Six hundred lids a year are wanted for the cable box of an industrial robot. The lid lies flat on top of the box and comes off for service.

Datum is the middle of the milled land that it sits over, about 221.5 x 737.5 mm. The opening inside the land is about 175 x 679 mm and lies 2 mm off centre across its width. M6 threads stand in two rows, 100 mm either side of the long centre line, seven to a row at 115 mm pitch. Two more are on the centre line, 354 mm from the middle.

Between lid and land lies a foam gasket, 220 x 736 mm outside. Rings round the screws hold it at 2 mm. There is no load but the gasket's push and a hand. The hall is full of grain dust, which must stay out of the box.

This lid only has to press a soft gasket evenly, so a flat 2 mm sheet of DC01 is enough. It is laser cut and powder coated, with no bends and no tool to pay for.

The outside is 220 x 736 mm, the same as the gasket, so the foam is covered to its edge. The lid stays just under 1 mm inside the milled land, and laps the opening by at least 20 mm on every side. Corners have 8 mm radii, as people reach past them. Left square, the laser-cut edges could cut a hand that lifts the lid, so they are broken by 0.4 mm all round, above and below, before the lid is coated.

Sixteen holes of 6.6 mm match the threads and leave 0.3 mm round each screw for the errors of casting and sheet. The screws clamp the lid on the gasket's rings, so a fitter can't bow the sheet by overtightening.

The part in build123d (millimetres):

```python
"""Hatch cover.

The origin is the middle of its underside, 2 mm above the middle of the land; x runs across the lid, y along it and z up.
"""

import math
from collections import namedtuple
from build123d import *

STOCK = 3
SHEET_T = 2
EDGE_BREAK = 0.4  # on cut edges that a hand meets, before coating
PITCH = {3: 0.5, 4: 0.7, 5: 0.8, 6: 1, 8: 1.25, 10: 1.5, 12: 1.75, 16: 2, 20: 2.5, 24: 3}
CLEAR = {3: 3.4, 4: 4.5, 5: 5.5, 6: 6.6, 8: 9, 10: 11, 12: 13.5, 16: 17.5, 20: 22, 24: 26}


def left(y, x=0, z=0):
    return Pos(x, y, z) * Rot(-90, 0, 0)


def right(y, x=0, z=0):
    return Pos(x, y, z) * Rot(90, 0, 0)


def grid(xs, ys):
    return [Pos(x, y, 0) for x in xs for y in ys]


def on(*levels):
    """Every place of each level, set on every place of the level before."""
    places = [Location()]
    for level in levels:
        places = [a * b for a in places for b in (level if isinstance(level, list) else [level])]
    return places


def corners(x0, x1, y0, y1, r):
    return [(x0 + r, y0 + r, r), (x1 - r, y0 + r, r), (x1 - r, y1 - r, r), (x0 + r, y1 - r, r)]


def outline(discs):
    """The face inside a belt that runs anticlockwise round circles (x, y, r); a negative r makes a hollow."""
    if len(discs) == 1:
        x, y, r = discs[0]
        return Face(Wire.make_circle(r, Plane((x, y, 0))))
    spans = []
    for (x0, y0, r0), (x1, y1, r1) in zip(discs, discs[1:] + discs[:1]):
        turn = math.atan2(y1 - y0, x1 - x0) - math.acos((r0 - r1) / math.hypot(x1 - x0, y1 - y0))
        out = Vector(math.cos(turn), math.sin(turn))
        spans.append((Vector(x0, y0) + out * r0, Vector(x1, y1) + out * r1))
    edges = []
    for (a, b), (c, _) in zip(spans, spans[1:] + spans[:1]):
        edges += [Edge.make_line(a, b), Edge.make_tangent_arc(b, b - a, c)]
    return Face(Wire(edges))


Facing = namedtuple("Facing", "places d inner", defaults=[0])
Pad = namedtuple("Pad", "places length width")
Seat = namedtuple("Seat", "places d depth rough start sealed", defaults=[0, False])
Drilled = namedtuple("Drilled", "places d depth kind", defaults=["drill"])  # drill, start (before milling), ream, mill ream, flat, or sink (flat too)
Tapped = namedtuple("Tapped", "places d depth pitch", defaults=[None])
Undercut = namedtuple("Undercut", "places d depth width")  # a groove in a seat; depth: of its lower side
LEAD_IN, SEAL_LEAD, SEAL_SLOPE = 0.8, 3.5, math.tan(math.radians(20))  # the long one for O-rings, ISO 3601-2


def pilot_drill(hole):
    """Diameter and depth of the hole that is drilled before tapping or reaming."""
    if isinstance(hole, Drilled):
        return round(hole.d) - (0.5 if hole.d > 13 else 0.2), hole.depth + (0.6 if hole.kind == "mill ream" else 0.04)
    pitch = hole.pitch or PITCH[hole.d]
    return {8: 6.8, 12: 10.2}.get(hole.d, hole.d - pitch), hole.depth + 2 * pitch


def spun(points):
    return Solid.revolve(Face(Wire.make_polygon([(r, 0, z) for r, z in points])), 360, Axis.Z)


def rod(d, z0, z1, bore=0):
    return spun([(bore / 2, z0), (d / 2, z0), (d / 2, z1), (bore / 2, z1)])


def cutter(cut):
    if isinstance(cut, Pad):
        return Solid.make_box(cut.length, cut.width, STOCK + 1, Plane((-cut.length / 2, -cut.width / 2, 0)))
    r = cut.d / 2
    if isinstance(cut, Facing):
        return rod(cut.d, 0, STOCK + 1)
    if isinstance(cut, Undercut):
        return rod(cut.d, -cut.depth, cut.width - cut.depth)
    if isinstance(cut, Seat):
        mouth, (lead, slope) = -cut.start, (SEAL_LEAD, SEAL_SLOPE) if cut.sealed else (LEAD_IN, 1)
        return spun([(0, mouth + 0.2), (r + (lead + 0.2) * slope, mouth + 0.2), (r, mouth - lead), (r, -cut.depth), (0, -cut.depth)])
    if isinstance(cut, Tapped) or "ream" in cut.kind:
        d, depth = pilot_drill(cut)
        return spun([(0, 1), (r, 1), (r, -cut.depth), (d / 2, -cut.depth), (d / 2, -depth), (0, -depth - 0.3 * d)])
    return spun([(0, 1), (r, 1), (r, -cut.depth), (0, -cut.depth - (cut.kind not in ("flat", "sink")) * 0.6 * r)])


def machine(cuts):
    """Takes the listed features from the part that is being built."""
    if cuts:
        add([place * cutter(cut) for cut in cuts for place in on(cut.places)], mode=Mode.SUBTRACT, clean=False)


Sheet = namedtuple("Sheet", "t legs bends radius", defaults=[(), 0])


def blank(discs, *holes):
    """A flat outline with round holes, given as (places, diameter)."""
    with BuildSketch() as sketch:
        add(outline(discs) if len(discs[0]) == 3 else Face(Wire.make_polygon(discs)))
        for places, d in holes:
            with Locations(*on(places)):
                Circle(d / 2, mode=Mode.SUBTRACT)
    return sketch.face()


def leg_places(sheet):
    places = [Location()]
    for (length, _), (angle, _, _) in zip(sheet.legs, sheet.bends):
        centre = sheet.t + sheet.radius if angle > 0 else -sheet.radius
        places.append(places[-1] * Pos(length, 0, centre) * Rot(0, -angle, 0) * Pos(0, 0, -centre))
    return places


HATCH_HOLES = grid((-100, 100), range(-345, 346, 115)) + grid([0], (-354, 354))
HATCH_COVER = Sheet(SHEET_T, [(0, blank(corners(-110, 110, -368, 368, 8), (HATCH_HOLES, CLEAR[6])))])
sheet = HATCH_COVER
cuts = ()

with BuildPart() as part:
    for place, (_, face) in zip(leg_places(sheet), sheet.legs):
        extrude(place * face, sheet.t, dir=place.z_axis.direction)
    for place, (length, _), (angle, y0, y1) in zip(leg_places(sheet), sheet.legs, sheet.bends):
        end = Face(Wire.make_polygon([(length, y0, 0), (length, y1, 0), (length, y1, sheet.t), (length, y0, sheet.t)]))
        hinge = right(0, length, sheet.t + sheet.radius) if angle > 0 else left(0, length, -sheet.radius)
        revolve(place * end, (place * hinge).z_axis, abs(angle))
    machine(cuts)
    chamfer([edge for side in part.faces().filter_by(Axis.Z) for edge in side.outer_wire().edges()], EDGE_BREAK)  # all round, above and below

result = part.part
```
